The front frame of a plug-in power module carries its fan and encloses a latch lever at each side. Datums: module centreline, underside, and the shelf's front edge.

The chassis has a lug at each side, 4.3 to 29.4 mm up, whose front face lies 0.9 mm behind the edge, with M2 holes at 47.55 mm either side, 27.2 mm up. Between the lugs, from 3 mm right of the centreline, its front wall stands further back: at least 4.2 mm behind the edge, up to 11.5 mm high. A 40 mm fan, holes on a 32 mm square, has its axis 25.5 mm left, 20.75 mm up, and its front 2.5 mm behind the edge. Levers 1.8 mm thick, inner faces 51.4 mm out, sweep through the front between 4.8 and 36.3 mm up. Beside their inner faces move 2 mm steel tongues and, centred 33.2 mm up, spring catches 7 mm wide, which reach 3.7 mm ahead of the edge. A separate face plate, 99.7 mm wide and 41.5 mm high, fits between the sides, its outer face 5.5 mm ahead. Its four snap hooks, 3 mm wide, are centred 47.6 mm either side, their outer faces 2.6 and 38.9 mm up, with 0.5 mm barbs that grip 1 mm behind the edge. Three light guides, 2.5 x 2.3 mm, pass on the centreline at 9.5, 13 and 16.5 mm up. Limits: 110 mm wide, 42 mm high. It must not feed a flame. 30,000 a year.

The frame is one injection moulding in PC-ABS V0, which resists flame and holds its size. Two hollow end posts house the levers, and a 1.8 mm back plate joins them.

The posts bring the width to 109 mm. Their slots are 2.3 mm wide, so each lever has 0.25 mm a side. That leaves only about 1 mm of wall outside the slot.

The fan seats on a raised ring and four pads that bring the plate back to 2.5 mm. The air hole is 36.6 mm across, with 3.4 mm holes at the corners for M3 screws.

One chassis screw has a round 2.2 mm hole. The other has a slot 3 mm long, which takes up the moulding's variation over 95 mm. Openings near the plate's corners let the face plate's hooks through, and one window passes all three light guides. Hollows and outside have draft along the mould's opening.

The part in CadQuery (millimetres):

```python
"""Bezel frame."""

import cadquery as cq

WIDTH = 109
HEIGHT = 41.5
MID, DRAFT, SIDES = HEIGHT / 2, 1, (-1, 1)
BAY_X = 45.8
EAR_Z = (4.3, 29.4)
FAN_X = -25.5
FAN_Y = 2.5
FAN = 40
FAN_HOLES = 32
FAN_SEAT = [(FAN_X + i * FAN_HOLES / 2, MID + k * FAN_HOLES / 2) for i in SIDES for k in SIDES]
FACE_Y = -5.5
SEAM_Y = -1.8
WALL = 1.5
POST_X = 50
PLATE_Y, PLATE_X, PLATE_H, CATCH_ROOM, DUCT_D = 0.9, 49, 39.1, 45.2, 36.6  # the frame's back plate
TIE_Z, LOW_TIE, PROPS, PROP, PROP_Y = 26.2, (6.2, 2.5), (4.5, 26), (1.2, 10), 4.05  # ties to the posts, props on the chassis
SLOT_X, SLOT_Z = (51.15, 53.45), (3.8, 36.9)
LAMP_Z = (9.5, 13, 16.5)
LAMP = (2.5, 2.3)
FRAME_SCREW = (47.55, 27.2)
SNAP_Z = 18.15


def across(y):
    """An upright plane at y, with x to the right and its normal toward the front."""
    return cq.Workplane("XZ", origin=(0, y, 0))


def span(y, x0, x1, z0, z1, depth, taper=0):
    """A block by the edges of its rectangle at y, running toward the front."""
    return (
        across(y)
        .center((x0 + x1) / 2, (z0 + z1) / 2)
        .rect(abs(x1 - x0), abs(z1 - z0))
        .extrude(depth, taper=taper)
    )


def post_room():
    """The hollow behind an end post, in which tongues and catches move."""
    depth = -FACE_Y - WALL
    low = span(0, POST_X - 0.1, SLOT_X[1], LOW_TIE[0], TIE_Z, depth, DRAFT / 2)
    high = span(0, POST_X - 0.1, SLOT_X[1], EAR_Z[1], HEIGHT - WALL, depth, DRAFT / 2)
    back = span(0, SLOT_X[0] - 0.05, SLOT_X[1], SLOT_Z[0], HEIGHT - WALL, depth, DRAFT / 2)
    return low.union(high).union(back)


# end posts
frame = (
    span(0, POST_X, WIDTH / 2, 0, HEIGHT, -FACE_Y, DRAFT / 2)
    .faces("<Y")
    .edges()
    .fillet(0.3)
    .cut(post_room())
    .mirror("YZ", union=True)
)

# top and bottom rails
for z in (0, HEIGHT - WALL):
    frame = frame.union(span(0, -POST_X - 0.5, POST_X + 0.5, z, z + WALL, -SEAM_Y, DRAFT / 2))

# back plate and ties
frame = frame.union(
    span(PLATE_Y, -PLATE_X, PLATE_X, MID - PLATE_H / 2, MID + PLATE_H / 2, 2 * PLATE_Y)
).union(
    span(PLATE_Y, 0.05 - SLOT_X[0], SLOT_X[0] - 0.05, TIE_Z, EAR_Z[1], 2 * PLATE_Y)
)
for s in SIDES:
    frame = frame.union(span(0, s * CATCH_ROOM, s * (POST_X + 0.5), EAR_Z[0], LOW_TIE[0], LOW_TIE[1]))

# props
frame = frame.union(
    cq.Workplane("ZX", origin=(0, PLATE_Y, 0))
    .pushPoints([(WALL + PROP[1] / 2, x) for x in PROPS])
    .rect(PROP[1], PROP[0])
    .extrude(PROP_Y - PLATE_Y, taper=DRAFT)
)

# fan seat
frame = (
    frame.union(across(FAN_Y).center(FAN_X, MID).circle(FAN / 2 - 0.5).extrude(FAN_Y - PLATE_Y))
    .union(across(FAN_Y).pushPoints(FAN_SEAT).circle(3.4).extrude(FAN_Y - PLATE_Y))
    .cut(across(FAN_Y).center(FAN_X, MID).circle(DUCT_D / 2).extrude(FAN_Y + PLATE_Y))
    .cut(across(FAN_Y).pushPoints(FAN_SEAT).circle(1.7).extrude(FAN_Y + PLATE_Y))
)

# screw holes and lamp window
frame = (
    frame.cut(across(PLATE_Y).center(-FRAME_SCREW[0], FRAME_SCREW[1]).circle(1.1).extrude(2 * PLATE_Y))
    # a slot takes up the moulding's length
    .cut(across(PLATE_Y).center(*FRAME_SCREW).slot2D(3, 2.2).extrude(2 * PLATE_Y))
    .cut(
        span(
            PLATE_Y,
            -LAMP[0] / 2 - 0.2,
            LAMP[0] / 2 + 0.2,
            LAMP_Z[0] - LAMP[1] / 2 - 0.2,
            LAMP_Z[-1] + LAMP[1] / 2 + 0.2,
            2 * PLATE_Y,
        )
    )
)

# openings for hooks and catches in the plate, slots in the face
for s in SIDES:
    frame = (
        frame.cut(span(PLATE_Y, s * CATCH_ROOM, s * POST_X, EAR_Z[1], MID + SNAP_Z + 0.1, 2 * PLATE_Y))
        .cut(span(PLATE_Y, s * (BAY_X - 0.1), s * POST_X, MID - SNAP_Z - 0.1, EAR_Z[0], 2 * PLATE_Y))
        .cut(span(FACE_Y + WALL, s * SLOT_X[0], s * SLOT_X[1], *SLOT_Z, WALL))
    )

result = frame
```
